Each end of a relay's coil winding is as thin as a hair and cannot take a connecting lead directly. Design the terminal that joins the two. There is one on each side of the coil, so 200,000 a year.

Take positions from the coil's axis and from the frame's face behind the coil. The part lies on a fibre pad 6 mm wide, whose surface is 10.5 mm from the axis and which runs from 1.8 to 11.4 mm ahead of the frame. Film tape is wound over the pad, out to 11.1 mm from the axis. The winding's 0.3 mm skeined end comes out 12.2 mm ahead of the frame. The bobbin's front cheek begins at 14.7 mm, and the cover's wall is 15.9 mm from the axis.

The other connection is an AWG 30 lead. Both joints are soldered by hand, without scorching the enamel below. The current is 56 mA.

At 56 mA the section hardly matters; handling and soldering decide the shape. I stamp it from 0.3 mm brass and tin it, so that it takes solder quickly.

The foot is flat, 4 mm wide and 4 mm long. It lies within the 6 mm pad, and its thickness leaves 0.3 mm over its middle for the tape that holds it down. Its corners are rounded by 0.5 mm where the film passes over them.

Ahead of the foot the tip bends outward by 15 degrees and runs on for 5.5 mm. Flat, it would lie under the tape. Bent, it stands about 1.3 mm above the pad's surface where the wire's end comes out, which is some 0.7 mm clear of the tape, so the iron works away from the winding. The tip ends about 12.6 mm ahead of the frame, just past the wire and well short of the cheek. A 1.8 mm eye lets the fitter hook the lead in before soldering. The tip's end is round.

The model, in FreeCAD:

```python
"""Coil lug.

The origin is on the pad's surface, mid-width where the bend starts: 10.5 mm from the coil's axis
and 7 mm ahead of the frame. Y points ahead, away from the frame, and Z outward from the coil.
"""

import FreeCAD as App
import Part
from FreeCAD import Vector

COIL_LUG_W = 4
COIL_LUG_T = 0.3
COIL_LUG_FOOT = 4
COIL_LUG_L = 5.5
COIL_LUG_ANGLE = 15
TAIL_R = 1
EYE_D = 1.8


def symmetric(half):
    """An outline from its right half; a corner is x, y and perhaps a radius."""
    return half + [(-x, *rest) for x, *rest in reversed(half)]


def round_end(width, start, end):
    """Right edge of a strip with a rounded end."""
    return [(width / 2, start), (width / 2, end, width / 2 - 0.1)]


COIL_LUG = symmetric([(COIL_LUG_W / 2, 0), (COIL_LUG_W / 2, -COIL_LUG_FOOT, 0.5)])
COIL_LUG_TIP = symmetric(round_end(COIL_LUG_W, 0, COIL_LUG_L))
COIL_LUG_EYE = COIL_LUG_L - COIL_LUG_W / 2


def sheet(corners, t, holes=()):
    """A sheet from corners, with holes (y, diameter) on its middle line."""
    points = [Vector(x, y, 0) for x, y, *_ in corners]
    plate = Part.Face(Part.makePolygon(points + points[:1])).extrude(Vector(0, 0, t))
    for x, y, *radius in corners:
        if radius:
            middle = Vector(x, y, t / 2)
            edges = [e for e in plate.Edges if e.CenterOfMass.isEqual(middle, 1e-5)]
            plate = plate.makeFillet(radius[0], edges)
    for y, d in holes:
        plate = plate.cut(Part.makeCylinder(d / 2, t + 2, Vector(0, y, -1)))
    return plate


def flange(corners, t, radius, angle=90, holes=()):
    """A bend and its leg, rising from the edge y = 0 of a sheet that lies on z = 0."""
    left, right = sorted((corners[0][0], corners[-1][0]))
    centre = Vector(0, 0, t + radius)
    axis = Vector(1, 0, 0)
    section = Part.Face(Part.makePolygon([
        Vector(left, 0, 0),
        Vector(right, 0, 0),
        Vector(right, 0, t),
        Vector(left, 0, t),
        Vector(left, 0, 0),
    ]))
    bend = section.revolve(centre, axis, angle)
    leg = sheet(corners, t, holes).rotated(centre, axis, angle)
    return bend.fuse(leg)


lug = sheet(COIL_LUG, COIL_LUG_T)
lug = lug.fuse(flange(COIL_LUG_TIP, COIL_LUG_T, TAIL_R, COIL_LUG_ANGLE, [(COIL_LUG_EYE, EYE_D)]))

result = lug.removeSplitter()
Part.show(result)
```
